A small motor in a robot vacuum turns the floor roller through a GT2 toothed belt, 2 mm pitch and 4 wide; this pulley sits on the motor and should bring 5,800 rpm down to about 1,300 at a 44-tooth pulley. Measured outward from the motor plate's face, the knurled 2.3 mm shaft ends at 7.7 mm, the belt runs from 2.5 to 6.5, the screw heads beside the shaft reach 2.1, and the belt cover's inside is at 8.3. The large pulley has a flange on the belt's inner side only. The motor peaks at 44 mN m when hair jams the roller, and we build 50,000 robots a year with one each.

The speeds ask for 4.4:1, so 44 teeth on the roller need 10 here. That makes a pulley only 5.9 mm across. At 44 mN m the belt pulls with 14 N.

Acetal suits it: it slides well on the belt and moulds accurately at this size. The bore is 2.24 mm for the 2.3 mm shaft, so the knurl bites in and carries the torque without a screw, for which there is no room. About 1 mm of wall is left between bore and tooth gaps.

The toothed length runs from 2.2 to 6.7 mm, just over the screw heads and a little wider than the belt. One flange, 8.4 mm across and 1 thick, closes the outer side and ends flush with the shaft. The large pulley's flange guards the inner side, so between them the belt can't walk off, and each pulley can be moulded in two plain halves.

CAD program (build123d, mm):

```python
"""Motor pulley, about the shaft's axis. z runs outward, and the motor plate's face lies at z = 82."""

from math import pi
from build123d import *

BELT_PITCH = 2
BELT_TEETH = (10, 44)
BELT_Y = 84.5
BELT_W = 4


def discs(places, d):
    return Sketch([Face(Wire.make_circle(d / 2, Plane(origin=(*at, 0)))) for at in places])


def disc(d, at=(0, 0)):
    return discs([at], d)


def prisms(outline, z0, z1, angle=0, on=Plane.XY):
    """The outline from z0 to z1, drafted so that it narrows toward z1."""
    solids = []
    for face in outline.faces():
        solid = Solid.extrude(Pos(0, 0, z0) * face, (0, 0, z1 - z0))
        if angle:
            walls = [f for f in solid.faces() if abs(f.normal_at().Z) < 0.01]
            solid = solid.draft(walls, Plane(origin=(0, 0, z0), z_dir=(0, 0, z1 - z0)), angle)
        solids.append(on.location * solid)
    return solids


def pad(outline, z0, z1, angle=0, on=Plane.XY):
    add(prisms(outline, z0, z1, angle, on))


def pocket(outline, z0, z1, angle=0, on=Plane.XY):
    add(prisms(outline, z0, z1, angle, on), mode=Mode.SUBTRACT)


PULLEY_R = [teeth * BELT_PITCH / pi / 2 - 0.25 for teeth in BELT_TEETH]  # 2GT tip radii


def pulley_outline(teeth, r):
    with BuildSketch() as outline:
        Circle(r)
        with PolarLocations(r - 0.2, teeth):
            Circle(0.555, mode=Mode.SUBTRACT)
    return outline.sketch


with BuildPart() as pulley:
    pad(pulley_outline(BELT_TEETH[0], PULLEY_R[0]), BELT_Y - 0.3, BELT_Y + BELT_W + 0.2)
    pad(disc(8.4), BELT_Y + BELT_W + 0.2, BELT_Y + BELT_W + 1.2)
    pocket(disc(2.24), BELT_Y - 1, BELT_Y + 6)

result = pulley.part
```
